Design the upright spindle on which a digging arm's turntable turns, ±45°. All depths are below the turntable's underside.

- Turntable: 8 mm thick, bore 26. It has four 5.5 mm holes on a 42 mm circle, at 45° to a radial slot for a 4 mm dowel, 21 mm out.
- Two angular-contact bearings, 30 x 55 x 13, at 21.7–34.7 and 49.7–62.7, with a loose spacer between.
- A loose ring at 62.7–67.7, then a KM6 nut (M30 x 1.5) to 74.7.
- Brake hub, bore 24 with a 3 mm keyway, at 75.7–94; encoder ring, bore 24, at 94–104.

Room above the bearings is 80 mm across down to 14, then 49 mm. Nothing may stand above the turntable.

One 6 mm, one 5 mm and two 2.5 mm cables pass up the middle. The arm tilts the spindle with up to 50 N m, and the brake holds 4 N m. One a year.

Nearly everything here is round and shares one axis, so the spindle is turned from C45 and ground where the bearings sit. An 18 mm bore passes all four cables with room to twist.

At the upper bearing the section is 30 mm outside and 18 inside: 50 N m / 2,307 mm³ = 22 MPa.

A 56 mm flange, 10 mm thick, takes four M5 threads and the dowel. Its 25.97 mm pilot centres the turntable and ends 1 mm below the top. Under the flange a 38 mm shoulder passes through the 49 mm opening and backs the upper bearing.

The nut pulls both bearings up to that shoulder. The thread's relief, 27.6 mm across, lies under the loose ring, so the lower bearing keeps its full seat.

The stem is 23.99 mm. Its wall is only 3 mm, so the keyseat is 1.8 deep. The key sees 4 N m / 12 mm / (9 × 1.2 mm) = 31 MPa.

CAD program (build123d, mm):

```python
"""Spindle. z points up, and the turntable's underside lies at z = 26: a depth in the brief is 26 - z."""

import math
from collections import namedtuple
from build123d import *

TURNTABLE_TOP = 34
BOSS_DROP = 50
BASE_FLOOR = 4
BASE_BEARING, BASE_SPACER, NUT_SPACER = (30, 55, 13), 15, 5  # 7006
BASE_NIP = 0.3  # the upper bearing stands so far out of its housing, to be clamped from above
SPINDLE_PCD = 42
BASE_BRAKE_H = 18
BASE_ENCODER_H = 10
STEM_D = 24
SPINDLE_TOP = 26
SPINDLE_BORE = 18
PILOT_D = 26
SHAFT_PLAY = 0.01
X = Vector(1, 0, 0)
Z = Vector(0, 0, 1)
CUT, STAND = Mode.SUBTRACT, (Align.CENTER, Align.CENTER, Align.MIN)
PITCH = {2: 0.4, 3: 0.5, 4: 0.7, 5: 0.8, 6: 1, 8: 1.25}
LEAD_IN = 0.3
Holes = namedtuple("Holes", "at way d depth kind through sink", defaults=("drill", True, 0))
Turned = namedtuple("Turned", "start outside inside edge", defaults=((), LEAD_IN))


def polar(r, angle):
    return r * math.cos(math.radians(angle)), r * math.sin(math.radians(angle))


def ring(pcd, count, start=0):
    return [polar(pcd / 2, start + 360 * k / count) for k in range(count)]


def on_z(z, points):
    return [(u, v, z) for u, v in points]


def seat(at, axis, x=None):
    """The place at a point with its z along an axis."""
    return Location(Plane(origin=at, z_dir=axis, x_dir=x))


def rod(d, at, way, length, mode=Mode.ADD):
    with Locations(*[seat(p, way) for p in (at if isinstance(at, list) else [at])]):
        Cylinder(d / 2, length, align=STAND, mode=mode)


def cut(*patterns):
    """Makes each pattern of holes in the piece that is being built."""
    for h in patterns:
        rod(h.d, h.at, h.way, h.depth, CUT)
        if h.kind == "tap" and not h.through:
            rod(h.d - PITCH[h.d], h.at, h.way, h.depth + 3 * PITCH[h.d], CUT)
        if mouth := h.sink or (h.d + 2 * LEAD_IN) * (h.kind in ("ream", "bore")):
            with Locations(*[seat(p, h.way) for p in h.at]):
                Cone(mouth / 2, h.d / 2 - 0.1, (mouth - h.d) / 2 + 0.1, align=STAND, mode=CUT)


def contour(shape, inside=False):
    """The (radius, z) corners of a turned piece's outside or inside, with its edges chamfered."""
    steps, way = (shape.inside, -1) if inside else (shape.outside, 1)
    points, z = [], shape.start
    for k, (d, end) in enumerate(steps):
        drop = [way * (d - steps[j][0]) / 2 if 0 <= j < len(steps) else 1 for j in (k - 1, k + 1)]
        first, last = (min(shape.edge, 0.6 * v, 0.4 * (end - z)) if v > 0 and d else 0 for v in drop)
        points += [(d / 2 - way * first, z)] * bool(first) + [(d / 2, z + first), (d / 2, end - last)] + [(d / 2 - way * last, end)] * bool(last)
        z = end
    return points


def half_section(shape):
    """The sketch that is revolved about z: a Turned, or a list of (radius, z) corners."""
    if isinstance(shape, Turned):
        shape = (contour(shape, True) or [(0, shape.start), (0, shape.outside[-1][1])])[::-1] + contour(shape)
    with BuildSketch(Plane.XZ) as sketch:
        Polygon(*shape, align=None)
    return sketch.sketch


def slot(plane, a, b, width):
    with BuildSketch(plane) as sketch:
        SlotCenterPoint(((a[0] + b[0]) / 2, (a[1] + b[1]) / 2), b, width)
    return sketch.sketch


def at_x(x):
    return Plane.YZ.offset(x)


KEY_3 = (3, 12, 1.8, 1.4)


def keyseats(seats):
    """Keyseats on the +x side of a shaft along z: (key, diameter, z of its middle)."""
    for (w, length, deep, _), d, z in seats:
        extrude(slot(at_x(d / 2 - deep), (0, z - (length - w) / 2), (0, z + (length - w) / 2), w), deep + 0.5, dir=X, mode=CUT)


BEARING_TOP = BASE_FLOOR + BASE_NIP
LOWER_BEARING_Z = BEARING_TOP - 2 * BASE_BEARING[2] - BASE_SPACER
NUT_Z = LOWER_BEARING_Z - NUT_SPACER
NUT_H = 7
SPINDLE_THREAD = (NUT_Z - NUT_H - 1, NUT_Z - 0.5)  # M30 x 1.5 for a KM6 nut; its relief lies under the nut spacer, clear of the bearing
BASE_ENCODER_Z = -BOSS_DROP - BASE_BRAKE_H
SPINDLE = Turned(BASE_ENCODER_Z - BASE_ENCODER_H, [(STEM_D - SHAFT_PLAY, SPINDLE_THREAD[0]), (30, SPINDLE_THREAD[1] + 1), (27.6, SPINDLE_THREAD[1] + 4), (BASE_BEARING[0], BEARING_TOP), (38, 16), (56, SPINDLE_TOP), (PILOT_D - 0.03, TURNTABLE_TOP - 1)],
                 [(SPINDLE_BORE, TURNTABLE_TOP - 1)], 0.8)
SPINDLE_SCREWS, SPINDLE_DOWEL = ring(SPINDLE_PCD, 4, 45), [(-SPINDLE_PCD / 2, 0)]
SPINDLE_HOLES = [Holes(on_z(SPINDLE_TOP, SPINDLE_SCREWS), -Z, 5, 10, "tap"), Holes(on_z(SPINDLE_TOP, SPINDLE_DOWEL), -Z, 4, 6.5, "ream", False)]
SPINDLE_KEYS = [(KEY_3, STEM_D, BASE_ENCODER_Z + BASE_BRAKE_H / 2)]  # a low key for the brake's hub, as the stem is hollow: 31 MPa at 4 N m

with BuildPart() as spindle:
    revolve(half_section(SPINDLE), Axis.Z)
    keyseats(SPINDLE_KEYS)
    cut(*SPINDLE_HOLES)

result = spindle.part
```
